Inside the slotted jacket of a plastic welder's barrel, 230 V leads and a thermal cut-out lie on top of the barrel heater. Design the barrier that keeps rods and wire brushes, entering by the jacket's slots, off them. It must be earthed through the jacket.

Angles are seen from the rear, from the right-hand horizontal upward; stations run rearward from the rear face of a baffle.
- Jacket: bore 41, wall 1, stainless. Over the leads it has slots 5 wide at 45°, 75° and 105°, from 1.5 to 32.5 and from 37.5 to 68.5. Both rows go on round it every 30°, but the rear one has no slots at 15°, 165°, 195° and 345°. At 0° and 180°, notches 16 wide run from 57.5 to its rear end, behind a flange that starts at 81.5.
- Heater band: 29.4 across, at up to 260 °C.
- Cut-out: from 46° to 74°, up to 18.8 from the axis.
- Lead ends: from 66° to 90°, up to 19.4 from the axis.
- Locking collar on the barrel: 33 across, from 59.5 to 72.5, with a boss 13 high in each notch. Behind it the barrel narrows from 24 to 20 across.
- A collar closes the jacket at 83.5.

Nothing may touch the heater band. We need 3,000 a year.

The leads reach 19.4 mm from the axis and the jacket starts at 20.5, so the barrier has 1.1 mm to live in. That calls for thin sheet: 0.5 mm stainless 304, cut, rolled to the jacket's bore and bent. It stands the heat and spot-welds to the jacket on the lands between the slots, which also earths it.

The arc runs from 34° to 146°, so it closes the slots at 45°, 75°, 105° and 135° and spans both cut-out and lead ends. If it ended at 92°, just past the lead ends, a 2 mm wire that comes in flat through the slot at 135° would pass under the lip to them. Each end leaves 2.6 mm of land to the next slot, on which mesh can be welded. Its inner face, at 20 mm, clears the lead ends by 0.6. A flat sheet edge would still let a wire slip in sideways, so each long edge has a lip bent 90° inward. The lips end 17 mm from the axis, 2.3 clear of the heater band and 0.5 clear of the locking collar. At 79 mm long, the cover starts at the baffle, passes both rows of slots and stops 4.5 short of the collar.

The cover can't do it alone: a 2 mm wire through the slot at 345° would pass under the lip to the cut-out, a 1.5 mm wire would get to the leads through the 2 mm of notch left open ahead of the locking collar, and behind that collar even a 4 mm rod would. So I ask two things of the jacket's designer:
- The slots that the cover leaves open get stainless mesh with 0.25 mm openings, finer than a brush's 0.3 mm bristles, spot-welded inside the jacket.
- Each notch gets a 1 mm stainless plate, 18 wide, rolled to fit the jacket's outside and welded over it there from 56.5 to the flange. The plates lie 21.5 from the axis and the bosses end at 20.8, so the jacket still slides on over them. The plate at 0° has a 9 mm hole at 66 for the locking collar's 8 mm lever, and the boss right behind the hole stops what slips in beside the lever.

The model below holds only the cover.

CAD program (FreeCAD, mm):

```python
"""Lead cover. An earthed channel inside the jacket that, with mesh in the jacket's other slots and plates over its notches, keeps rods, wire brushes and rain from above off the cut-out and the coil's leads; its lips end 2.3 above the heater band"""

import math
import FreeCAD as App
import Part
from FreeCAD import Vector

JACKET_D = 43
JACKET_T = 1
LEAD_COVER_ARC, LEAD_COVER_T, LEAD_COVER_FLAT, LEAD_COVER_LIP, LEAD_COVER_L = (34, 146), 0.5, 0.6, 2.5, 79  # the arc closes four slots in each row, and leaves land for the mesh


def polar(radius, angle):
    return Vector(radius * math.cos(math.radians(angle)), radius * math.sin(math.radians(angle)), 0)


def arc(radius, start, end):
    """An arc about the origin."""
    return Part.Arc(polar(radius, start), polar(radius, (start + end) / 2), polar(radius, end)).toShape()


def folded(origin, along, outward, sheet, radius):
    """The outline of a flat, its bend and its lip, from the arc's outer face round to its inner face."""
    def at(x, z):
        return origin + along * x + outward * z

    def line(start, end):
        return Part.LineSegment(at(*start), at(*end)).toShape()

    def bend(r):
        c = r * math.cos(math.radians(45))
        return Part.Arc(at(flat, r - radius), at(flat + c, c - radius), at(flat + r, -radius)).toShape()

    flat, outer, end = LEAD_COVER_FLAT, radius + sheet, -radius - LEAD_COVER_LIP
    return [
        line((0, sheet), (flat, sheet)),
        bend(outer),
        line((flat + outer, -radius), (flat + outer, end)),
        line((flat + outer, end), (flat + radius, end)),
        line((flat + radius, end), (flat + radius, -radius)),
        bend(radius),
        line((flat, 0), (0, 0)),
    ]


def lead_cover_edges():
    """Where the cover's arc runs out on each side, on its inner face, with the directions pointing on and outward."""
    r = JACKET_D / 2 - JACKET_T - LEAD_COVER_T
    return [(polar(r, angle), polar(1, angle + side * 90), polar(1, angle)) for side, angle in zip((-1, 1), LEAD_COVER_ARC)]


outside, (first, last) = JACKET_D - 2 * JACKET_T, LEAD_COVER_ARC
inside = outside - 2 * LEAD_COVER_T
first_side, last_side = [folded(*edge, LEAD_COVER_T, LEAD_COVER_T) for edge in lead_cover_edges()]
outline = [arc(outside / 2, first, last)] + last_side + [arc(inside / 2, last, first)] + first_side[::-1]
cover = Part.Face(Part.Wire(outline)).extrude(Vector(0, 0, LEAD_COVER_L))

result = cover
Part.show(result)
```
